Please design the joint between a gimbal's cross beam and one of its forward arms. Put the origin on the arm's axis, with x running inboard along the beam and y forward along the arm.

The beam is two plates with facing sides 30 mm apart (z from -15 to 15), about 20 mm wide at this end. From x = 37 inboard, webs along both edges close it to a box, so the joint must end short of them. Two M3 bolts pass through both plates at x = 19 and x = 31, y = 0. The plates may also be glued.

The arm is a 25 mm tube that ends at y = -8 and is bonded in. A 2 mm pin, upright through the tube at y = 17, sets its angle while the glue cures. In a hard landing about 35 N presses down on the arm at y = 151. The joint lives outdoors in dry weather. Each gimbal has two of them: 400 a year.

A round socket and a flat tongue at right angles would need a mould with several slides. At 400 a year I sinter the joint from PA12 instead.

The socket is 25.4 mm in bore, which leaves 0.2 mm of glue all round, and 32 mm deep with a 2 mm floor for the tube to stand on. The arm's moment about the socket's middle, 35 N x 143 mm, presses the wall with about 1.2 MPa at its ends. The socket is 29.4 mm outside, so it slips between the plates.

The tongue is the full 30 mm high and 18 mm wide, so that both plates lie on it and can be glued. The arm's twist reaches each plate as about 35 x 151 / 30 = 176 N, shared by glue and two bolts. Pockets in its sides leave an 8 mm web around the bolts and 4 mm flanges under the plates, which saves powder and weight. A 2.4 mm hole takes the pin.

CAD program (CadQuery, mm):

```python
"""Arm root. The side arm is bonded in its socket along +y and stands on its floor; the tongue, along +x, closes the end of the beam's box."""

import cadquery as cq

TUBE_D = 25
M3_CLEAR = 3.4
CLAMP_HALF = 15
BEAM_END = 10
ROOT_D, ROOT_SEAT, ROOT_FLOOR, ROOT_MOUTH, ROOT_TONGUE, ROOT_BOLTS = 29.4, -8, 2, 24, 36, (19, 31)
BOND = 0.4
PIN_D = 2
ROOT_PIN = 25

rear = ROOT_SEAT - ROOT_FLOOR
tongue = cq.Workplane("XY", origin=(3, 0, 0)).box(
    ROOT_TONGUE - 3, 2 * BEAM_END - 2, 2 * CLAMP_HALF, centered=(False, True, True)
)
pockets = (
    cq.Workplane("XY", origin=(sum(ROOT_BOLTS) / 2, 0, 0))
    .rarray(1, 2 * BEAM_END - 2, 1, 2)
    .box(ROOT_BOLTS[1] - ROOT_BOLTS[0] + 5, 10, 2 * CLAMP_HALF - 8)
)

result = (
    cq.Workplane("XZ", origin=(0, rear, 0))
    .circle(ROOT_D / 2)
    .extrude(rear - ROOT_MOUTH)
    .edges("%CIRCLE")
    .chamfer(0.6)
    .union(tongue)
    .copyWorkplane(cq.Workplane("ZX", origin=(0, ROOT_MOUTH, 0)))
    .cskHole(TUBE_D + BOND, TUBE_D + BOND + 1, 90, depth=ROOT_MOUTH - ROOT_SEAT)
    .cut(pockets)
    .copyWorkplane(cq.Workplane("XY", origin=(0, 0, CLAMP_HALF)))
    .pushPoints([(x, 0) for x in ROOT_BOLTS])
    .hole(M3_CLEAR)
    .pushPoints([(0, ROOT_SEAT + ROOT_PIN)])
    .hole(PIN_D + BOND)
)
```
